Above a battery's plates, a loose separator could float up while the gel is poured and expose the plate edges. This part holds the separators down. Their top edges are z = 0. Two welded metal straps cross above them, with undersides at z = 11.9 mm and inner edges at x = ±35.5 mm. Upright lugs below the straps leave 101 mm clear between their rows.

The part goes in sideways, along the lug rows, after welding. End packing later leaves 117 mm in that direction. One strap may rise 10 mm as the plates age; the other stays. Gel must flow down past the part and gas must come up. It sits in sulfuric acid, and 30,000 are made a year.

The guard has to enter after the straps are welded, so it is a flat tray that slides between the lug rows. At 100 mm wide it clears each row by 0.5 mm, and at 115 mm long it stays inside the end packing.

The tray is a 2 mm polypropylene sheet, which resists the acid. Two ribs, 84 mm apart, run under the straps and bring the overall height to 11 mm. That leaves 0.9 mm to the straps, enough to slide in but too little for the separators to lift far. When one strap rises with age, only the other still holds the guard down. By then the gel has set round it.

Forty-eight holes of 8 mm let gel down and gas up. Everything opens in one direction, so a plain injection mould parted at the flat face makes it, with 1° of draft on the ribs.

The model, in FreeCAD:

```python
"""Top guard. Its two ribs slide in under the straps, so it also holds the separators down."""

import math

import FreeCAD as App
import Part
from FreeCAD import Vector

DRAFT = 1
REST_TOP = 20
BAR_H = 12
TUBE_L = 450
FOOT_T = 3
SEP_ABOVE = 12
GUARD_W, GUARD_L, GUARD_T, GUARD_HOLE, GUARD_PITCH = 100, 115, 2, 8, 13
END_PLAY, GUARD_PLAY, GUARD_RIB_PITCH = 0.1, 0.8, 84
SHIM_RIB = 1.5
COMB_ROOM = 12  # over the separators, for the steel comb that backs and cools the welds
TUBE_TOP = REST_TOP + FOOT_T + TUBE_L
PLATE_TOP = TUBE_TOP + BAR_H
SEP_Z = REST_TOP + END_PLAY
SEP_H = PLATE_TOP + SEP_ABOVE - REST_TOP
GUARD_Z = SEP_Z + SEP_H + END_PLAY
STRAP_Z = PLATE_TOP + SEP_ABOVE + COMB_ROOM
GUARD_HOLES = [((i - 2.5) * GUARD_PITCH, (j - 3.5) * GUARD_PITCH) for i in range(6) for j in range(8)]


def rectangle(x, width, length, z):
    """A rectangular wire at height z, centred on (x, 0)."""
    w, l = width / 2, length / 2
    corners = [Vector(x - w, -l, z), Vector(x + w, -l, z), Vector(x + w, l, z), Vector(x - w, l, z)]
    return Part.makePolygon(corners + corners[:1])


guard = Part.makeBox(GUARD_W, GUARD_L, GUARD_T, Vector(-GUARD_W / 2, -GUARD_L / 2, 0))
corner_edges = [e for e in guard.Edges if e.BoundBox.ZLength > GUARD_T / 2]
guard = guard.makeFillet(GUARD_HOLE / 2, corner_edges)
guard = guard.cut([Part.makeCylinder(GUARD_HOLE / 2, GUARD_T + 2, Vector(x, y, -1)) for x, y in GUARD_HOLES])

rib_h = STRAP_Z - GUARD_Z - GUARD_PLAY
rib_l = GUARD_L - GUARD_HOLE
inset = rib_h * math.tan(math.radians(DRAFT))
ribs = []
for x in (-GUARD_RIB_PITCH / 2, GUARD_RIB_PITCH / 2):
    foot = rectangle(x, SHIM_RIB, rib_l, 0)
    top = rectangle(x, SHIM_RIB - 2 * inset, rib_l - 2 * inset, rib_h)
    ribs.append(Part.makeLoft([foot, top], True, True))

result = guard.fuse(ribs).removeSplitter()
Part.show(result)
```
